A pneumatic gripper has two mirrored jaws that swing on pins 42 mm apart. Datum: one pivot, with x outward and y toward the tip, jaw parallel.
- Pivot: a 6 mm pin in two pressed bushes, 8 mm outside, with 1 mm flanges. The housing's gap is 17 mm.
- Drive: a roller 8 mm across and 15 long at x −16, y −10.5. It moves along y, from 0.8 mm lower to 6.7 higher, and swings the jaw 2° in and 20° out. Its force reaches about 1,270 N.
- The other jaw keeps beyond x −21. The crosshead's floor lies at y −18 and rises with the roller.
- A cap closes 13 mm above the pivot on the inner side, with a 7 mm slot for the jaw.
- Fingers: two M5 screws at x 2.5, y 33 and 19, and a 4 mm dowel midway. The tip is at y 38.
- The finger loads it with 200 N, and 13 N m about any axis.
- 3,000 a year, near coolant.

Two thicknesses solve the conflict between cap and roller. Above the cap the jaw is a blade 6 mm thick, with 0.5 mm either side in the slot. Below it, the lever is 14.9 mm thick, which fills the gap with the bushes' flanges and leaves 0.1 mm of play.

The fork's slot points at the pivot, so the roller always pushes square to its lever. At 1,270 N the contact reaches about 900 MPa. I therefore use 420 stainless, hardened to 52 HRC, which also stands the coolant. It is milled from flat bar in two set-ups, then ground on its sides, in the bushes' seat and in the slot. A drilled relief, 8.3 mm across, lets the ground flanks run out before the roller's nearest point at 16.4 mm.

The upper prongs are shorter, so the two jaws stay apart when open. The blade is weakest at the lower screw hole, where 8.9 mm of width remains: 13 N m gives about 240 MPa, far below what the hardened steel bears.

CAD program (CadQuery, mm):

```python
"""Jaw."""

import math
import cadquery as cq

WIDTH = 59
BREAK = 0.4  # broken edges of housing and jaws
LEAD = 0.3  # lead-in of seats and reamed holes
JAW_GAP = 17
PIVOT_X = 21
PIVOT_Z = 91
ROLLER_X, ROLLER_DROP = 5, 10.5  # from the middle, and under the pivots with the jaws parallel
ROLLER_D = 8
PIVOT_BUSH_D = 8
BUSH_FLANGE_T = 1
SIDE_PLAY = 0.1
SLOT_PLAY = 0.05
REACH = PIVOT_X - ROLLER_X
FORK_ANGLE = math.degrees(math.atan2(ROLLER_DROP, REACH))  # each slot points at its pivot
TIP_Z, JAW_INNER_X, JAW_W, BLADE_T = 129, 16, 15, 6
FINGER_FIRST, FINGER_PITCH = 5, 7
FINGER_SCREW_D, FINGER_PIN_D = 5.3, 4  # two M5 screws and a 4 mm dowel hold the user's finger
NOTCH_DROP, NOTCH_R, NOTCH_DEEP = 20, 2.5, 1
HEEL_DROP = 32
BOSS_R, HUB_R, LEVER_TOP, STEP_R = 7, 6, 9.5, 0.5  # the thick lever under the cap
LEVER_T = JAW_GAP - 2 * BUSH_FLANGE_T
FORK_ROOT, FORK_W, PRONG_W, PRONG_BEVEL = 16, 14, 12, 0.6  # along and across the slot
FORK_L, UPPER_PRONG_L = 21, 20.3  # the upper prongs are shorter, and stay apart with the jaws open
RUNOUT_AT, RUNOUT_D = 14.8, 8.3  # the slot ends in a drilled relief past the roller's path, where its ground flanks run out
SHARP_BELOW = (13, 1)  # edges are broken down to these heights over the pivot, inside and outside


def polar(r, angle):
    return cq.Vector(r * math.cos(math.radians(angle)), r * math.sin(math.radians(angle)))


def drilling(d, thick):
    """A hole through a thickness centred on z = 0, with a lead-in at each mouth."""
    r, h = d / 2, thick / 2
    return (
        cq.Workplane("XZ")
        .polyline([(0, -h), (r + LEAD, -h), (r, LEAD - h), (r, h - LEAD), (r + LEAD, h), (0, h)])
        .close()
        .revolve(360, (0, 0, 0), (0, 1, 0))
    )


JAW_TIP, JAW_IN = TIP_Z - PIVOT_Z, JAW_INNER_X - PIVOT_X
FINGER_HOLES = [((JAW_IN + JAW_W / 2, JAW_TIP - FINGER_FIRST - k * FINGER_PITCH), d) for k, d in enumerate((FINGER_SCREW_D, FINGER_PIN_D, FINGER_SCREW_D))]


def on_fork(along, across):
    """A place on the jaw, along its slot from the pivot and across it toward the tip."""
    return polar(along, 180 + FORK_ANGLE) + polar(across, 90 + FORK_ANGLE)


def touch(point, r, centre=cq.Vector(0, 0, 0), way=-1):
    """Where the line from a point touches a circle: clockwise of the point, or with way = 1 counterclockwise."""
    ray = point - centre
    return centre + polar(r, math.degrees(math.atan2(ray.y, ray.x) + way * math.acos(r / ray.Length)))


PRONGS = [on_fork(FORK_ROOT, -FORK_W / 2), on_fork(FORK_L - PRONG_BEVEL, -PRONG_W / 2), on_fork(FORK_L, -ROLLER_D / 2),
          on_fork(UPPER_PRONG_L, ROLLER_D / 2), on_fork(UPPER_PRONG_L - PRONG_BEVEL, PRONG_W / 2)]
HEEL = cq.Vector(JAW_IN + JAW_W, JAW_TIP - HEEL_DROP)
TIP = [cq.Vector(JAW_IN, JAW_TIP - BREAK), cq.Vector(JAW_IN + BREAK, JAW_TIP), cq.Vector(HEEL.x - BREAK, JAW_TIP), cq.Vector(HEEL.x, JAW_TIP - BREAK)]
NOTCH = cq.Vector(JAW_IN + NOTCH_DEEP - NOTCH_R, JAW_TIP - NOTCH_DROP)
NOTCH_LIP = NOTCH + polar(NOTCH_R, math.degrees(math.acos(1 - NOTCH_DEEP / NOTCH_R)))
NOTCH_END = touch(PRONGS[-1], NOTCH_R, NOTCH, way=1)


def on_flank(y):
    """The flank runs straight from the relief to the upper prong."""
    return NOTCH_END + (PRONGS[-1] - NOTCH_END) * ((y - NOTCH_END.y) / (PRONGS[-1].y - NOTCH_END.y))


def blade_step():
    """What is taken off each side of the jaw to leave the blade."""
    # Where the blade steps up to the lever: across from the flank, round the hub, out past the lower prong.
    top, prong = on_flank(LEVER_TOP), PRONGS[0]
    over, under = touch(top, HUB_R), touch(prong, HUB_R, way=1)
    start = top + (top - over).normalized() * HUB_R
    end = prong + (prong - under).normalized() * HUB_R
    return (
        cq.Workplane("XY")
        .workplane(offset=BLADE_T / 2)
        .polyline([start, over])
        .threePointArc((HUB_R, 0), under)
        .polyline(
            [end, (end.x, -JAW_TIP), (JAW_TIP, -JAW_TIP), (JAW_TIP, 2 * JAW_TIP), (start.x, 2 * JAW_TIP)],
            includeCurrent=True,
        )
        .close()
        .extrude(LEVER_T)
        .faces("<Z")
        .edges()
        .filter(lambda e: e.Center().Length < FORK_L)
        .fillet(STEP_R)
    )


def blade(thick):
    """The jaw's whole outline: finger seat, heel, boss, fork, flank and relief."""
    under, over = touch(PRONGS[0], BOSS_R, way=1), touch(HEEL, BOSS_R)
    return (
        cq.Workplane("XY")
        .workplane(offset=-thick / 2)
        .polyline([under, *PRONGS, NOTCH_END])
        .threePointArc(NOTCH + cq.Vector(NOTCH_R, 0), NOTCH_LIP)
        .polyline([*TIP, HEEL, over], includeCurrent=True)
        .threePointArc(polar(BOSS_R, -45), under)
        .close()
        .extrude(thick)
    )


def fork_slot(width):
    middle, runout = on_fork(FORK_L, 0), on_fork(RUNOUT_AT, 0)
    base = cq.Workplane("XY").workplane(offset=-LEVER_T)
    slot = (
        base.moveTo(middle.x, middle.y)
        .slot2D(2 * (FORK_L - RUNOUT_AT) + width, width, FORK_ANGLE)
        .extrude(2 * LEVER_T)
    )
    relief = (
        cq.Workplane("XY")
        .workplane(offset=-LEVER_T)
        .moveTo(runout.x, runout.y)
        .circle(RUNOUT_D / 2)
        .extrude(2 * LEVER_T)
    )
    return slot.union(relief)


sharp = (
    cq.Workplane("XY")
    .workplane(offset=-LEVER_T)
    .polyline([(-WIDTH, SHARP_BELOW[0]), (BOSS_R, SHARP_BELOW[0]), (BOSS_R, SHARP_BELOW[1]), (WIDTH, SHARP_BELOW[1]), (0, -WIDTH)])
    .close()
    .extrude(2 * LEVER_T)
)
lever = blade(LEVER_T - SIDE_PLAY).intersect(sharp)
step = blade_step()

jaw = (
    blade(BLADE_T)
    .faces("|Z")
    .edges()
    .chamfer(BREAK)
    .union(lever)
    .cut(step)
    .cut(step.mirror("XY"))
    .cut(fork_slot(ROLLER_D + SLOT_PLAY))
)
for (x, y), d, thick in [(*hole, BLADE_T) for hole in FINGER_HOLES] + [((0, 0), PIVOT_BUSH_D, LEVER_T - SIDE_PLAY)]:
    jaw = jaw.cut(drilling(d, thick).translate((x, y, 0)))

result = jaw
```
